Please design the insulating core that carries both coils of a 7 mm stepper motor and ties their iron together. Datum: motor axis and the mid-plane between the coils.

Two steel yokes, 0.3 mm thick, lie back to back on the mid-plane. Each has five claws, 1.2 mm wide at the root, with inner faces 1.8 mm and outer faces 2.1 mm from the axis, 1.7 mm high. The two sets must stay 18° apart for life. From each end a can brings five more claws of 0.25 mm sheet between them; its floor is 2.05 mm from the mid-plane.

Each coil has 120 turns of wire 0.065 mm over the enamel, at 70% fill and at most 5.75 mm across. Flats limit everything to 5.8 mm. A terminal block's foot, 0.6 mm thick and 2.35 to 2.7 mm out at 180°, must be kept from sliding off axially. It is two horns round a dovetail of the yokes, which is 3.0 mm wide at its neck and 3.4 mm at its end; the horns reach 2.05 mm to either side. Farther out the block is 1.05 mm thick, and stands in notches of the cans that end 0.65 mm from the mid-plane.

The front plate, 2.3 to 2.6 mm from the mid-plane, has 0.8 mm holes at 2.4 mm radius, -9° and -153°, to be aligned from here; the front can's floor is open as wide at the same places. Windings reach 100 °C; 1,000,000 a year.

The yokes' angle must not depend on assembly, so I mould the bobbin round both of them and let the tool set the 18°. PA6 fills the thin flanges on our presses and stands 100 °C; the steel backs its walls.

Every tenth in a flange is lost to copper. The outer flanges are 0.22 mm and the inner ones 0.25 mm, which leaves each coil 1.25 mm of width. The hub is 4.84 mm across: a depth of 0.455 mm then gives 0.57 mm² for the 120 turns, and about 0.24 mm of nylon remains outside the claws' corners.

Five pockets at each end take the can's claws with 0.03 mm a side. The bobbin stops 0.03 mm short of each can's floor, so the cans close on each other and not on plastic.

The inner flanges lap over the terminal block's foot on both sides, though only at the inner corner of each horn, and by 0.16 mm at most. That holds against the winding wire, whose 0.056 mm of copper breaks at about 0.6 N: some 30 MPa on one corner of 0.02 mm². Once the cans are on, their notches stop the block after 0.125 mm. Two pegs, 0.76 mm across, run through the front can's floor and 0.25 mm into the plate's holes. A gate lies in a dimple on each peg.

The part in CadQuery (millimetres):

```python
"""Bobbin. Moulded round both inner yokes. The resin runs from spool to spool between the claws, and its flanges shut in the horns of the terminal block."""

from math import cos, radians, sin
import cadquery as cq

CLAWS = 5
CLAW_PITCH = 360 / CLAWS
STEP = CLAW_PITCH / 4  # 18 degrees: one full step, and the offset between the phases
BORE_D = 3.6
CLAW_H = 1.7
CLAW_ROOT_W, CLAW_TIP_W = 1.2, 0.4
BEND_R = 0.15
YOKE_CLAW_AT = -STEP / 2  # both halves are alike: turned over about X, the claws stand one step on
CAN_CLAW_AT = STEP / 2 + CLAW_PITCH / 2
CAN_D, CAN_H, CAN_T = 7.0, 2.3, 0.25
FLATS = 5.8  # across the two flats
YOKE_T = 0.3
YOKE_D = 6.48  # centres a can
YOKE_GAP_R = 2.4
INNER_FLANGE_T, OUTER_FLANGE_T = 0.25, 0.22  # the thinnest webs that the mould fills
FLANGE_D = 5.9
BOBBIN_HUB_D = 4.84  # the hub also fills the gaps between the claws
POCKET_PLAY, POCKET_LEAD_IN = 0.03, 0.08  # play a side round a can's claw; the lead-in also clears its bend
BOBBIN_END_PLAY = 0.03  # so that the cans close on each other, not on the bobbin
BOBBIN_TOP = CAN_H - CAN_T - BOBBIN_END_PLAY
PEG_D, PEG_IN_PLATE = 0.76, 0.25  # two pegs pass through the front can's floor and clock the mounting plate
GATE_D, GATE_DEEP = 0.4, 0.05  # the dimple of a pin gate on each peg
COIL_FROM = YOKE_T + INNER_FLANGE_T
COIL_W = BOBBIN_TOP - OUTER_FLANGE_T - COIL_FROM
BLOCK_FOOT = 2.7
PLATE_HOLE_R = 2.4
PLATE_HOLE_ANGLES = (YOKE_CLAW_AT, YOKE_CLAW_AT - 2 * CLAW_PITCH)
LEAD_IN = 0.05
ON_BASE = (True, True, False)
ORIGIN, X_AXIS, Z_AXIS = (0, 0, 0), (1, 0, 0), (0, 0, 1)


def polar(r, angle):
    return r * cos(radians(angle)), r * sin(radians(angle))


def both_sides(half):
    """A half and its twin, turned over about X."""
    return half.union(half.rotate(ORIGIN, X_AXIS, 180))


def claw_root(t):
    """Distance from the axis at which a claw of sheet t starts to bend."""
    return BORE_D / 2 + t + BEND_R


def claw_opening(t, gap_r, first):
    """The opening that five raised claws leave in a yoke."""
    roots = (
        cq.Workplane("XY")
        .polarArray(claw_root(t) + gap_r / 2, first, 360, CLAWS)
        .rect(gap_r, CLAW_ROOT_W)
        .extrude(t)
    )
    return cq.Workplane("XY").circle(gap_r).extrude(t).cut(roots)


def raised_claw(t):
    """One tapered claw at +X, bent up from a sheet that lies on z = 0."""
    knee, root = t + BEND_R, claw_root(t)
    outer, inner = polar(knee, 225), polar(BEND_R, 225)
    bend = (
        cq.Workplane("XZ")
        .moveTo(root - knee, knee)
        .threePointArc((root + outer[0], knee + outer[1]), (root, 0))
        .lineTo(root, t)
        .threePointArc((root + inner[0], knee + inner[1]), (root - BEND_R, knee))
        .close()
        .extrude(CLAW_ROOT_W / 2, both=True)
    )
    blade = (
        cq.Workplane("YZ", origin=(BORE_D / 2, 0, 0))
        .polyline([(-CLAW_ROOT_W / 2, knee), (CLAW_ROOT_W / 2, knee), (CLAW_TIP_W / 2, CLAW_H), (-CLAW_TIP_W / 2, CLAW_H)])
        .close()
        .extrude(t)
    )
    return bend.union(blade)


def yoke_room():
    """The room that an inner yoke takes up in the resin. Its back lies on z = 0, the seam of the cans."""
    claw = raised_claw(YOKE_T)
    room = cq.Workplane("XY").circle(YOKE_D / 2).extrude(YOKE_T)
    room = room.cut(claw_opening(YOKE_T, YOKE_GAP_R, YOKE_CLAW_AT))
    for i in range(CLAWS):
        room = room.union(claw.rotate(ORIGIN, Z_AXIS, YOKE_CLAW_AT + i * CLAW_PITCH))
    return room


def bobbin_core():
    """The room in the front half of the bobbin: a bore of ten flats, flush with the yoke's claws, and five pockets for the can's."""
    back, root, tip = BORE_D / 2 + CAN_T + POCKET_PLAY, CLAW_ROOT_W / 2 + POCKET_PLAY, CLAW_TIP_W / 2 + POCKET_PLAY
    knee, top, mouth = CAN_T + BEND_R, CLAW_H + POCKET_PLAY, CAN_T + BOBBIN_END_PLAY
    pocket = (
        cq.Workplane("YZ")
        .polyline([(-root, mouth), (root, mouth), (root, knee), (tip, top), (-tip, top), (-root, knee)])
        .close()
        .extrude(back)
    )
    lead_in = (
        cq.Workplane("XZ")
        .polyline([(back, mouth), (back + POCKET_LEAD_IN, mouth), (back, mouth + POCKET_LEAD_IN)])
        .close()
        .extrude(root, both=True)
    )
    pocket = pocket.union(lead_in)

    # a circumscribed polygon has a flat, not a corner, on +X
    yoke_flats = cq.Workplane("XY").polygon(CLAWS, BORE_D, circumscribed=True).extrude(BOBBIN_TOP)
    can_flats = cq.Workplane("XY").polygon(CLAWS, BORE_D + 2 * POCKET_PLAY, circumscribed=True).extrude(BOBBIN_TOP)
    core = yoke_flats.rotate(ORIGIN, Z_AXIS, YOKE_CLAW_AT).intersect(
        can_flats.rotate(ORIGIN, Z_AXIS, YOKE_CLAW_AT + CLAW_PITCH / 2)
    )
    for i in range(CLAWS):
        core = core.union(
            pocket.rotate(ORIGIN, Z_AXIS, CAN_CLAW_AT + i * CLAW_PITCH)
            .rotate(ORIGIN, X_AXIS, 180)
            .translate((0, 0, CAN_H))
        )
    return core


def bobbin_outside():
    """Two spools on one hub, and the pegs; z = 0 is the seam."""
    half = cq.Workplane("XY").circle(BOBBIN_HUB_D / 2).extrude(BOBBIN_TOP)
    for z, t in ((YOKE_T, INNER_FLANGE_T), (COIL_FROM + COIL_W, OUTER_FLANGE_T)):
        half = half.union(cq.Workplane("XY", origin=(0, 0, z)).circle(FLANGE_D / 2).extrude(t))
    half = half.intersect(cq.Workplane("XY").box(2 * CAN_D, FLATS, CAN_H, centered=ON_BASE))
    half = half.cut(
        cq.Workplane("XY")
        .box(CAN_D, CAN_D, COIL_FROM, centered=ON_BASE)
        .translate((-BLOCK_FOOT - CAN_D / 2, 0, 0))
    )

    peg_top = CAN_H + PEG_IN_PLATE
    points = [polar(PLATE_HOLE_R, angle) for angle in PLATE_HOLE_ANGLES]
    pegs = (
        cq.Workplane("XY", origin=(0, 0, BOBBIN_TOP))
        .pushPoints(points)
        .circle(PEG_D / 2)
        .extrude(peg_top - BOBBIN_TOP)
    )
    gates = (
        cq.Workplane("XY", origin=(0, 0, peg_top))
        .pushPoints(points)
        .circle(GATE_D / 2)
        .extrude(-GATE_DEEP)
    )
    return both_sides(half).union(pegs).faces(">Z").edges().chamfer(LEAD_IN).cut(gates)


result = bobbin_outside().cut(both_sides(bobbin_core())).cut(both_sides(yoke_room()))
```
